The robot's claw is pitched up and down by a small rod actuator beside it. Please design the crank between the rod and the wrist shaft.

Looking along the shaft, with x along the claw and y up: the shaft ends in an 18 mm square with its sides along x and y. The rod's 12 mm pin is 60 mm from the shaft axis, 78 degrees below x. The pin sits in a clevis with a slot 12.6 mm wide.

The clevis is 20 mm high and solid from 37 mm behind the pin. With the claw fully raised, the rod's line passes only 31 mm from the shaft axis, on the crank's rear side, and the two must not touch.

The rod gives 6.5 kN, and 7.9 kN at its current limit, over 120 degrees of swing. Outdoor use, 30 a year.

The slot asks for a flat piece, so the crank is cut by laser from 12 mm plate, with 0.3 mm of play a side in the clevis. Tempered 42CrMo4 keeps it small. The square is broached and the pin hole reamed, because play in either would show at the fingertips.

The hub has a radius of 19 mm, which leaves 6 mm of metal outside the square's corners. The eye has a radius of 11 mm round the pin.

With the claw raised, the solid part of the clevis comes alongside the hub. A straight flank would meet it there, so the rear flank is hollowed with a 12 mm radius. That is the weakest place: 23 mm deep, 26 mm from the shaft. With the rod square to the crank at its limit, the bending is 7,900 x 34 / 1,076 mm3 = 250 MPa against 650. The front flank stays straight.

CAD program (CadQuery, mm):

```python
"""Crank. One flank is hollow, for the rod's clevis when the claw is raised."""

import math
import cadquery as cq

LEAD_IN = 0.5
PIVOT_PLAY = 0.05
ROD_PIN_D = 12
HEAD_R = 19
CRANK, CRANK_T, CRANK_ANGLE, SQUARE = 60, 12, -78, 18


def leaving_angles(circles):
    """Where a band that runs anticlockwise round circles (x, y, radius) leaves each; a negative radius is a hollow."""
    return [math.degrees(math.atan2(y1 - y0, x1 - x0) - math.acos((r0 - r1) / math.hypot(x1 - x0, y1 - y0))) for (x0, y0, r0), (x1, y1, r1) in zip(circles, circles[1:] + circles[:1])]


def rim(circle, angle):
    x, y, radius = circle
    return x + radius * math.cos(math.radians(angle)), y + radius * math.sin(math.radians(angle))


def wrap(circle, start, end):
    return (end - start) % 360 if circle[2] > 0 else -((start - end) % 360)


def around(circles):
    """An outline that runs anticlockwise round circles (x, y, radius); a negative radius is a hollow."""
    angles = leaving_angles(circles)
    outline = cq.Workplane("XY").moveTo(*rim(circles[0], angles[-1]))
    for k, circle in enumerate(circles):
        start, end = angles[k - 1], angles[k]
        if k:
            outline = outline.lineTo(*rim(circle, start))
        outline = outline.threePointArc(rim(circle, start + wrap(circle, start, end) / 2), rim(circle, end))
    return outline.close()


# The arm is drawn along X, then turned to its angle
crank = (
    around([(0, 0, HEAD_R), (26, -19.5, -12), (CRANK, 0, 11)])
    .extrude(CRANK_T)
    .faces(">Z")
    .workplane(origin=(CRANK, 0, 0))
    .hole(ROD_PIN_D + PIVOT_PLAY)
    .edges(cq.selectors.RadiusNthSelector(0))
    .chamfer(LEAD_IN)
    .rotate((0, 0, 0), (0, 0, 1), CRANK_ANGLE)
)

# The square stays in line with X and Y
crank = crank.cut(cq.Workplane("XY").rect(SQUARE, SQUARE).extrude(CRANK_T))

result = crank
```
